Between a robot's hip cover and its chest cover goes a red belt that lines the two up. The hip cover ends level at a rim 186 mm wide, from 34 mm ahead of the robot's axis to 127 mm behind it, with a 4 mm wall. The chest begins 25 mm higher, 182 mm wide, 26 mm ahead to 125 mm behind. Its wall, 2.5 mm higher up, is 1.8 mm at the sides of the rim, 2.6 mm in front and 2.3 mm behind, and its inside flares from 178.4 mm wide at the rim to 182.5 mm wide 7.2 mm above it; it comes in two halves, which close from the front and from the back and must come off again. The frame and the cables pass through the middle. It takes no load beyond the fitters' hands. 40 a year.

The two rims differ in size and place, so the belt is a tapering, rounded oblong that fits no stock tube. Sintered PA12 makes it without a tool, and it is painted red.

The visible band is 24.2 mm high and runs smoothly from one outline to the other. A spigot, 8 mm long with a 2 mm wall, reaches down into the hip cover with 0.2 mm of clearance at the rim, room for the glue that holds it there. The cover widens below, so at the spigot's foot the gap is just under 1 mm at the sides and behind, and 2.8 mm in front: the glue must be a thick paste that doesn't run down. A second one, with the same wall, reaches up into the chest and stays dry. The chest's halves close round it, and it brings their lower ends into line with 0.3 mm of clearance and still lets them come off. For that its outside follows the chest's inside: it is 177.8 mm wide, from 23.1 mm ahead to 122.4 mm behind, at the chest's rim, and 181.9 mm wide, from 22.9 mm ahead to 123.0 mm behind, at its top. A straight one, 176.4 mm wide and reaching 23.2 mm ahead, would leave 1.0 mm a side at the rim and 3 mm at its top, yet touch the chest in front at its top, where the front half may bind. The halves move off level, to the front and the back, so the flare doesn't hold them. A 0.8 mm gap under the chest shows as an even line and keeps the painted edges from rubbing. The inside is open right through.

CAD program (build123d, mm):

```python
"""Waist ring. Couples the hip shell to the halves of the chest by a spigot on each side.

z is the height above the floor; the robot's axis stands at x = y = 0, and its front is -y."""

import math
from bisect import bisect
from build123d import *

TRUNK = [(208, 269.5, -269.5, 269.5, 96.5), (230, 268, -268, 268, 97), (300, 263, -263, 260, 100), (400, 249, -248, 245, 105),
         (500, 222, -228, 224, 107), (600, 186, -206, 200, 104), (650, 167, -197, 186, 97), (700, 150, -171, 172, 93),
         (800, 120, -113, 149, 84), (900, 100, -61, 134, 74), (1000, 91, -26, 125, 69)]
CHEST = [(1000, 91, -26, 125, 69), (1060, 109, -24, 130, 68), (1130, 134, -21, 133, 62), (1200, 137, -16, 125, 56),
         (1236, 131, -4, 114, 50), (1256, 116, 8, 107, 46), (1272, 92, 19, 104, 40), (1284, 52, 26, 102, 36)]
FORMED_WALL = 4
PRINTED_WALL = 2.5
SEAM_GAP = 0.3
WAIST_Z = 975
CHEST_Z = CHEST[0][0]
SPIGOT_H, WAIST_GAP = 8, 0.8  # waist ring
# The inside of the chest's lower end; it is drawn from one wall below the rim
ROOM = [(z - PRINTED_WALL * (z == CHEST_Z), half - PRINTED_WALL, front + PRINTED_WALL, back - PRINTED_WALL, r - PRINTED_WALL)
        for z, half, front, back, r in CHEST[:3]]


def eased(rows, at):
    """The sizes at one height, on smooth curves through the rows that never overshoot them."""
    rates = [[(v - u) / (b[0] - a[0]) for u, v in zip(a, b)] for a, b in zip(rows, rows[1:])]
    slopes = [rates[0], *([2 * p * q / (p + q) if p * q > 0 else 0 for p, q in zip(a, b)] for a, b in zip(rates, rates[1:])), rates[-1]]
    k = min(max(bisect([row[0] for row in rows], at) - 1, 0), len(rows) - 2)
    h = rows[k + 1][0] - rows[k][0]
    t = (at - rows[k][0]) / h
    return [(1 + 2 * t) * (1 - t) ** 2 * a + t * (1 - t) ** 2 * h * p + t * t * (3 - 2 * t) * b + t * t * (t - 1) * h * q
            for a, b, p, q in zip(rows[k], rows[k + 1], slopes[k], slopes[k + 1])][1:]


def section(rows, z, inset=0.0, square=True):
    """The outline at one height, drawn in by 'inset' square to the wall, or else level."""
    (half, front, back, r), above = eased(rows, z), eased(rows, z + 0.1)
    side, fore, aft = (inset * math.hypot(1, square * (v - u) / 0.1) for u, v in zip((half, front, back), above))
    with BuildSketch(Plane.XY.offset(z)) as outline:
        with Locations((0, (front + fore + back - aft) / 2)):
            RectangleRounded(2 * (half - side), back - aft - front - fore, r - inset)
    return outline.sketch


with BuildPart() as waist:
    loft([section(TRUNK, WAIST_Z), section(TRUNK, CHEST_Z - WAIST_GAP)])
    extrude(section(TRUNK, WAIST_Z, FORMED_WALL + 0.2), amount=-SPIGOT_H)
    root, top = CHEST_Z - WAIST_GAP, CHEST_Z - WAIST_GAP + SPIGOT_H
    loft([section(ROOM, z, SEAM_GAP, False) for z in (root, top)])  # the upper spigot flares with the chest
    low = section(TRUNK, WAIST_Z, FORMED_WALL + 2.2)
    loft([Pos(0, 0, -SPIGOT_H - 1) * low, low, *(section(ROOM, z, SEAM_GAP + 2, False) for z in (root, top + 1))], ruled=True, mode=Mode.SUBTRACT)

result = waist.part
```
